This cap closes the front of a small motor, holds its front bearing and is its mounting flange. Measure z back from the mounting face, x and y from the shaft axis, in mm.

- Customer's plate: flat, 70 square. M5 screws at the corners on an 80 circle may stand 25 past the face. Guards use M4 threads, 5 deep or more, on a 40 circle on the diagonals.
- Housing: starts at z 18, bore 57 H7. Its outline is a cross, 70 across, with recess walls 20.5 from the centre lines.
- Four M4 x 80 screws at (15, 30) and its quarter turns end at z 88.
- A 3 x 10 dowel at (-15, 30) stands 4 into the housing.
- Bearing: 22 x 7, from z 4, inner ring 12.5 across; 100 N sideways, 61 N forwards.
- Shaft: 8, turning.
- Coils: reach z 19 within a 53.4 circle.

Dry rooms; 1,500 a year.

The flange must be flat and the bearing true to the housing, so I mill the cap from 6061-T6 plate, with spigot and bearing seat in the same set-up.

The flange is 7.5 thick and carries the M5 threads. Behind it the body takes the housing's cross shape, which leaves the long M5 screws free. The M4 guard threads are blind, 6 deep.

The bearing enters from inside and stands on a floor at z 4, which takes the forward thrust. The shaft opening is 11.5, smaller than the inner ring, so a relief 19 across and 1 deep keeps the floor off it.

Counterbores 7.5 wide seat the long screws at z 8 and sink their heads. The spigot is 56.95 across and 4 long. Inside it, a 54 mm room starts at z 16, 3 in front of the coils. Each side also has a blind 8 mm hole, 10 behind the face.

CAD program (CadQuery, mm):

```python
"""Front cap."""

from math import cos, radians, sin, tan
import cadquery as cq

FRAME = 70
PLATE = 7.5
FRONT_L = 18
CORNER_R = 6
FACE_D = 91  # the face's corners are chamfered outside this circle
RECESS = 20.5
ROOT_R = 6
LEAD_IN, EDGE_BREAK = 0.5, 0.3
MOUNT_PCD, MOUNT_M = 80, 5
INNER_PCD, INNER_M = 40, 4
INNER_THREAD, INNER_DRILLED = 6, 8  # depths
OPENING_D = 11.5
SIDE_HOLE_D, SIDE_HOLE_Z = 8, 10
SIDE_HOLE_DEPTH = 11  # blind, and alike on all four sides
TIE_AT, TIE_BORE_D = (15, 30), 7.5
TIE_HOLE_D = 4.5
TIE_SEAT_Z = 8
DOWEL_AT = (-15, 30)
DOWEL_D = 3
DOWEL_IN, DOWEL_GRIP, DOWEL_PILOT_D, DOWEL_DRILLED = 6, 0.02, 2.8, 7  # pressed into the cap, to the end of its reamed hole
PITCH = {4: 0.7, 5: 0.8}
DRILL_POINT = 118
REGISTER_D = 57
SPIGOT_L, SPIGOT_PLAY = 4, 0.05  # length, and play on the diameter in the housing's bore
ROOM_D, FRONT_ROOM_Z, WELL_D = 54, 16, 40
BEARING_D = 22
BEARING_W = 7
FRONT_BEARING_Z = 4
RELIEF_D, RELIEF_DEPTH = 19, 1  # clears the front inner ring


def polar(radius, angle):
    return radius * cos(radians(angle)), radius * sin(radians(angle))


def on_tooth(angle, out, across):
    """The point (out, across), turned about the shaft axis by that angle."""
    c, s = polar(1, angle)
    return out * c - across * s, out * s + across * c


TIES = [on_tooth(90 * k, *TIE_AT) for k in range(4)]
MOUNT_HOLES = [polar(MOUNT_PCD / 2, 45 + 90 * k) for k in range(4)]
INNER_HOLES = [polar(INNER_PCD / 2, 45 + 90 * k) for k in range(4)]


def point_length(d):
    return d / 2 / tan(radians(DRILL_POINT / 2))


def recessed_body(length):
    """The square with its four corner recesses."""
    return (
        cq.Workplane("XY")
        .rect(FRAME, 2 * RECESS)
        .extrude(length)
        .union(cq.Workplane("XY").rect(2 * RECESS, FRAME).extrude(length))
        .edges("|Z")
        .filter(lambda e: max(abs(e.Center().x), abs(e.Center().y)) < RECESS + 1)
        .fillet(ROOT_R)
    )


def turned(*profile):
    """The body of revolution about Z with these (radius, z) corners."""
    return cq.Workplane("XZ").polyline(profile).close().revolve(360, (0, 0), (0, 1))


def tapped_hole(size, thread, drilled):
    """A blind tapped hole from z = 0 along +z, with its chamfer and the drill's point."""
    r, core = size / 2, (size - PITCH[size]) / 2
    return turned((0, 0), (r + size / 8, 0), (r, size / 8), (r, thread), (core, thread), (core, drilled), (0, drilled + point_length(2 * core)))


def dowel_seat():
    """The reamed hole in a cap, from z = 0 along +z, with its chamfer and what the drill leaves under it."""
    r, pilot = (DOWEL_D - DOWEL_GRIP) / 2, DOWEL_PILOT_D / 2
    return turned((0, 0), (r + EDGE_BREAK, 0), (r, EDGE_BREAK), (r, DOWEL_IN), (pilot, DOWEL_IN), (pilot, DOWEL_DRILLED), (0, DOWEL_DRILLED + point_length(DOWEL_PILOT_D)))


spigot, top, seat_z = (REGISTER_D - SPIGOT_PLAY) / 2, FRONT_L + SPIGOT_L, FRONT_BEARING_Z + BEARING_W
cap = (
    cq.Workplane("XY")
    .rect(FRAME, FRAME)
    .extrude(PLATE)
    .edges("|Z")
    .fillet(CORNER_R)
    .cut(turned((FACE_D / 2, 0), (FACE_D / 2 + PLATE, 0), (FACE_D / 2 + PLATE, PLATE)))
    .union(recessed_body(FRONT_L - PLATE).translate((0, 0, PLATE)))
    .union(turned((0, FRONT_L), (spigot, FRONT_L), (spigot, top - LEAD_IN), (spigot - LEAD_IN, top), (0, top)))
)
# shaft opening, then bearing seat and room for the coil heads
cap = cap.cut(turned(
    (0, 0), (OPENING_D / 2 + EDGE_BREAK, 0), (OPENING_D / 2, EDGE_BREAK),
    (OPENING_D / 2, FRONT_BEARING_Z - RELIEF_DEPTH), (RELIEF_D / 2, FRONT_BEARING_Z - RELIEF_DEPTH),
    (RELIEF_D / 2, FRONT_BEARING_Z), (BEARING_D / 2, FRONT_BEARING_Z), (BEARING_D / 2, seat_z - LEAD_IN),
    (BEARING_D / 2 + LEAD_IN, seat_z), (WELL_D / 2, seat_z), (WELL_D / 2, FRONT_ROOM_Z),
    (ROOM_D / 2, FRONT_ROOM_Z), (ROOM_D / 2, top), (0, top),
))
cap = cap.cut(cq.Workplane("XY").pushPoints(TIES).circle(TIE_HOLE_D / 2).extrude(top))
cap = cap.cut(cq.Workplane("XY").pushPoints(TIES).circle(TIE_BORE_D / 2).extrude(TIE_SEAT_Z))
cap = (
    cap.faces("<Z")
    .workplane(origin=(0, 0, 0))
    .pushPoints(MOUNT_HOLES)
    .cskHole(MOUNT_M, MOUNT_M + 2 * LEAD_IN, 90, depth=PLATE)
)
inner_hole = tapped_hole(INNER_M, INNER_THREAD, INNER_DRILLED)
for x, y in INNER_HOLES:
    cap = cap.cut(inner_hole.translate((x, y, 0)))
side_hole = (
    turned((0, 0), (SIDE_HOLE_D / 2, 0), (SIDE_HOLE_D / 2, SIDE_HOLE_DEPTH), (0, SIDE_HOLE_DEPTH + point_length(SIDE_HOLE_D)))
    .rotate((0, 0, 0), (0, 1, 0), -90)
    .translate((FRAME / 2, 0, SIDE_HOLE_Z))
)
for k in range(4):
    cap = cap.cut(side_hole.rotate((0, 0, 0), (0, 0, 1), 90 * k))
cap = cap.cut(dowel_seat().rotate((0, 0, 0), (1, 0, 0), 180).translate((*DOWEL_AT, FRONT_L)))

result = cap
```
